The roller deck of a guided vehicle needs an end rail front and rear, 924 mm apart inside; 120 a year, one design for both. Heights are from the rail's foot on the deck frame; x is from the centre line. Six roller axles end at the rail, 114.3 mm apart and 160 mm up, each with an M8 screw. A rack at the deck's edge puts 1.2 kN on one axle end. The front rail also carries a 3.8 kg gearmotor, 42 N m at peak, at x 0 and 61 mm up: pilot 60 mm, four M6 on a 104 mm circle. The rear carries a box with M4 at x 93 and 207, 56 mm up. A chain guard needs M4 at x ±200, 7 mm up. Cables pass at x ±322, 22 mm up. Outside the rail, sheet covers rest at 184.5 mm high and x ±378.5, with M4 screws 18 and 40 mm out from the inner face, 42 and 157 mm up. Guide plates need M6 at x ±305, 24 mm out.

One blank does both ends: every rail gets the motor, box and guard holes, and each end uses its own. It is 4 mm S235, laser-cut and bent.

The web takes the axles. At 1.2 kN, an M8 screw presses on the sheet with 1,200 / (8 × 4) = 38 MPa. Three flanges point outward. The top one, 44 mm deep, and the two sides, 52 mm deep, stiffen the web and give the covers a flat seat.

The 4 mm sheet holds M4 threads directly. For the M6 screws of guide and motor there are holes for pressed-in nuts. Axle holes are 9 mm for M8 and leave play for a welded frame. Cable holes are 25 mm, to take a plastic bush.

The part in CadQuery (millimetres):

```python
"""Roller rail. Its inner face lies on y = 0; the flanges point to -y and carry the covers.
z is the height above the floor with the deck down; the rail's foot lies at z = 424."""

import math
import cadquery as cq

SIDES = (-1, 1)
X, Y, Z = cq.Vector(1, 0, 0), cq.Vector(0, 1, 0), cq.Vector(0, 0, 1)
CLEAR = {3: 3.4, 4: 4.5, 5: 5.5, 6: 6.6, 8: 9, 12: 13.5}  # ISO 273 clearance holes
CLINCH = {5: (6.4, 8.7, 2), 6: (8.7, 11, 4)}  # self-clinching nuts: shank, body, height
HALF = 380
EAR = 7
GEARMOTORS = {"Roller": dict(d=80, flange=90, pcd=104, bolt=6, pilot=60, gear=66, shaft=20, out=55, key=6, frame=70, motor=58, brake=56)}
DECK_TOP = 610
COVER_T = 1.5
SEAMS, SEAM_SCREW, SKIRT_SCREWS = (178, 1160), 11, (466, 581)
BAND = 30
BAND_Z = 394
WEB_T, WEB_Y = 4, (SEAMS[0] + 29, SEAMS[1] - 29)  # inner faces of the roller rails
RAIL_CABLE, DECK_BOX = (322, 446), (150, 480)
ROLLER_Z = 584
ROLLER_N = 6
CHAIN_P = 12.7
CHAIN_SPAN = 9
ROLLER_PITCH = CHAIN_SPAN * CHAIN_P
ROLLER_X = [(k - (ROLLER_N - 1) / 2) * ROLLER_PITCH for k in range(ROLLER_N)]
ROLLER_MOTOR_Z = ROLLER_Z - ROLLER_PITCH * math.sin(math.radians(60))
GUARD_SCREWS = [(s * 200, 431) for s in SIDES]
GUIDE_SCREW_X = 305
GUIDE_SCREW_Y = 24
JUNCTION = (100, 44, 28)


def circle(pcd, count, start=0.0):
    return [(pcd / 2 * math.cos(a), pcd / 2 * math.sin(a)) for a in (math.radians(start + 360 * k / count) for k in range(count))]


def flange(start, end, out, up, height, t, r):
    """A square flange whose outside corner runs from start to end; the sheet reaches it along out, and it rises along up."""
    plane = cq.Plane(start, out, out.cross(up))
    length = (cq.Vector(end) - cq.Vector(start)).dot(plane.zDir)
    return (
        cq.Workplane(plane)
        .moveTo(-r - t - 1, 0)
        .lineTo(-r - t, 0)
        .tangentArcPoint((0, r + t), relative=False)
        .lineTo(0, height)
        .lineTo(-t, height)
        .lineTo(-t, r + t)
        .tangentArcPoint((-r - t, t), relative=False)
        .lineTo(-r - t - 1, t)
        .close()
        .extrude(length)
    )


x, top, low, bend, unit = HALF - COVER_T, DECK_TOP - COVER_T, BAND_Z + BAND, 2 * WEB_T, GEARMOTORS["Roller"]
seam = SEAMS[0] - WEB_Y[0]

part = cq.Workplane("XY", origin=(bend - x, -WEB_T, low)).box(2 * (x - bend), WEB_T, top - bend - low, centered=False)
part = part.union(flange((bend + 3 - x, 0, top), (x - bend - 3, 0, top), Z, Y * -1, 44, WEB_T, WEB_T))
for s in SIDES:
    part = part.union(flange((s * x, 0, low), (s * x, 0, top - bend - 3), X * s, Y * -1, 52, WEB_T, WEB_T))

# holes in the web
part = (
    part.copyWorkplane(cq.Workplane("XZ"))
    .pushPoints([(u, ROLLER_Z) for u in ROLLER_X])
    .circle(CLEAR[8] / 2)
    .cutBlind(WEB_T)
    .pushPoints([(0, ROLLER_MOTOR_Z)])
    .circle((unit["pilot"] + 0.3) / 2)
    .cutBlind(WEB_T)
    .pushPoints([(u, ROLLER_MOTOR_Z + v) for u, v in circle(unit["pcd"], 4, 45)])
    .circle(CLINCH[6][0] / 2)
    .cutBlind(WEB_T)
    .pushPoints([(s * RAIL_CABLE[0], RAIL_CABLE[1]) for s in SIDES])
    .circle(25 / 2)
    .cutBlind(WEB_T)
    .pushPoints([(DECK_BOX[0] + s * (JUNCTION[0] / 2 + EAR), DECK_BOX[1]) for s in SIDES] + GUARD_SCREWS)
    .circle(4 / 2)
    .cutBlind(WEB_T)
)

# holes in the side flanges and the top flange
part = part.cut(
    cq.Workplane("YZ")
    .pushPoints([(seam + s * SEAM_SCREW, z) for s in SIDES for z in SKIRT_SCREWS])
    .circle(4 / 2)
    .extrude(HALF, both=True)
)
part = part.cut(
    cq.Workplane("XY", origin=(0, 0, top))
    .pushPoints([(s * GUIDE_SCREW_X, -GUIDE_SCREW_Y) for s in SIDES])
    .circle(CLINCH[6][0] / 2)
    .extrude(-WEB_T)
)

result = part
```
